Grippers are fixed to this part at the end of a robot's wrist. Positions are from the wrist's pivot, with the tool facing forward.

- It mounts on a lever's flat pad, 27 mm ahead of the pivot, with M6 threads at ±15 mm sideways, 10 mm below and 20 mm above the pivot.
- Two fixed screw heads stop its back at ±17 mm, 50 mm up.
- When the tool faces down, the arm's two cheeks, at ±27 mm, must stop the wrist at an adjustable angle, against 12 N m.
- Payload 5 kg, with its centre up to 150 mm in front.
- Users change grippers by hand, in the right position and only one way round. Some grippers are simply bolted on.
- The face should lie close to the pivot. Oil and plastic dust are usual.

For quick changing I cut a dovetail channel from top to bottom: 76 mm wide at the mouth, 10 mm deep, with 60 degree flanks. The gripper's shoe drops in from above, where the last 8 mm flare by 15 degrees, and lands on a 6 mm pin. A second pin near the top lets it in only one way round. A hand screw through the side, with a cone point, wedges the shoe down onto the pin and across into the far flank, so wear is taken up.

The plate is 120 x 101 mm and 27 mm thick, which leaves 17 mm behind the channel for counterbored mounting screws. Four M6 threads in its floor take bolted grippers. Two more, 28 mm below the pivot, hold the adjustable stop screws; 12 N m puts about 215 N on each.

Milled from 6061-T6 in two set-ups it weighs under 0.7 kg, which the wrist has to swing.

The part in build123d (millimetres):

```python
"""Tool plate."""

import math
from build123d import *

X = Vector(1, 0, 0)
Y = Vector(0, 1, 0)
BOTH = (1, -1)
CLEAR = {3: 3.4, 4: 4.5, 5: 5.5, 6: 6.6, 8: 9, 10: 11, 12: 13.5, 16: 17.5}
SINK = {3: 6.5, 5: 9.5, 6: 11, 8: 15, 10: 18}
LEAD_IN = 0.5
DOWEL_TIGHT = 5.98
PAD_Y = (15, 27)
PAD_SCREWS = [(a * 15, z) for a in BOTH for z in (-10, 20)]
DOWN_STOPS = [(a * 27, -28) for a in BOTH]
TOOL_W, TOOL_V, TOOL_T, DOVETAIL_W, DOVETAIL_DEPTH, DOVETAIL_ANGLE = 120, (-37, 64), 27, 76, 10, 60
FLARE_L, FLARE_ANGLE, TOOL_STOP, TOOL_KEY = 8, 15, (0, -31), (8, 57)  # the gripper's shoe enters from above, one way round, and stands on a pin
TOOL_HOLES = [(a * 27, z) for a in BOTH for z in (-6, 48)]


def spots(points, out):
    """A place on each point, with its z along out."""
    return [Plane(p, z_dir=out).location for p in points]


def on_x(x, pairs):
    return [(x, y, z) for y, z in pairs]


def on_y(y, pairs):
    return [(x, y, z) for x, z in pairs]


def pair(middle, span):
    return (middle - span / 2, middle + span / 2)


def boss(points, out, d, length, mode=Mode.ADD):
    with Locations(*spots(points, out)):
        Cylinder(d / 2, length, align=(Align.CENTER, Align.CENTER, Align.MIN), mode=mode)


def holes(points, out, d, depth, lead_in=False):
    """Holes into the face that looks along out."""
    boss(points, -out, d, depth, Mode.SUBTRACT)
    if lead_in:
        with Locations(*spots(points, -out)):
            Cone(d / 2 + LEAD_IN, d / 2, LEAD_IN, align=(Align.CENTER, Align.CENTER, Align.MIN), mode=Mode.SUBTRACT)


def sunk(points, out, m, depth, sink):
    """Counterbored clearance holes for socket screws."""
    holes(points, out, CLEAR[m], depth)
    holes(points, out, SINK[m], sink)


def outline(corners, radius=0):
    """A closed outline; a third figure on a corner is its own radius."""
    with BuildSketch() as sketch:
        Polygon(*[c[:2] for c in corners], align=None)
        for c in corners:
            if r := c[2] if len(c) > 2 else radius:
                fillet(sketch.vertices().sort_by_distance((*c[:2], 0))[0], r)
    return sketch.sketch


def oblong(u, v, radius=0):
    return outline([(u[0], v[0]), (u[1], v[0]), (u[1], v[1]), (u[0], v[1])], radius)


def plate(plane, sketch, thickness, mode=Mode.ADD):
    extrude(plane * sketch, thickness, dir=plane.z_dir, mode=mode)


def across_y(y):
    """Sketch in x and z at y; it is extruded toward -y."""
    return Plane.XZ.offset(-y)


TOOL_FACE, TOOL_GRIP = PAD_Y[1] + TOOL_T, 10
TOOL_FLOOR = TOOL_FACE - DOVETAIL_DEPTH
TOOL_LOCK = (TOOL_FACE - 6, 40)  # the screw's cone bears in a notch of the shoe, and wedges it onto the pin and into the far flank
DOVETAIL_CUTTER, DOVETAIL_UNDERCUT = 25, DOVETAIL_DEPTH / math.tan(math.radians(DOVETAIL_ANGLE))
FLANK_X = DOVETAIL_W / 2 + DOVETAIL_UNDERCUT - DOVETAIL_CUTTER / 2  # the cutter's line


def dovetail_section(root):
    return outline([(DOVETAIL_UNDERCUT - root, TOOL_FACE), (-root, TOOL_FLOOR), (root, TOOL_FLOOR), (root - DOVETAIL_UNDERCUT, TOOL_FACE)])


with BuildPart() as part:
    plate(across_y(TOOL_FACE), oblong(pair(0, TOOL_W), TOOL_V, 2), TOOL_T)
    plate(Plane.XY.offset(TOOL_V[0]), dovetail_section(DOVETAIL_W / 2 + DOVETAIL_UNDERCUT), TOOL_V[1] - TOOL_V[0], Mode.SUBTRACT)
    for a in BOTH:
        flare = Plane(Pos(a * FLANK_X, 0, TOOL_V[1] - FLARE_L) * Rot(0, a * FLARE_ANGLE, 0))
        plate(flare, dovetail_section(DOVETAIL_CUTTER / 2), 2 * FLARE_L, Mode.SUBTRACT)
    sunk(on_y(TOOL_FLOOR, PAD_SCREWS), Y, 6, TOOL_T, TOOL_FLOOR - PAD_Y[1] - TOOL_GRIP)
    holes(on_y(TOOL_FLOOR, TOOL_HOLES + DOWN_STOPS), Y, 6, TOOL_T)
    holes(on_y(TOOL_FLOOR, [TOOL_STOP, TOOL_KEY]), Y, DOWEL_TIGHT, TOOL_T, lead_in=True)
    holes(on_x(TOOL_W / 2, [TOOL_LOCK]), X, 6, (TOOL_W - DOVETAIL_W) / 2)

result = part.part
```
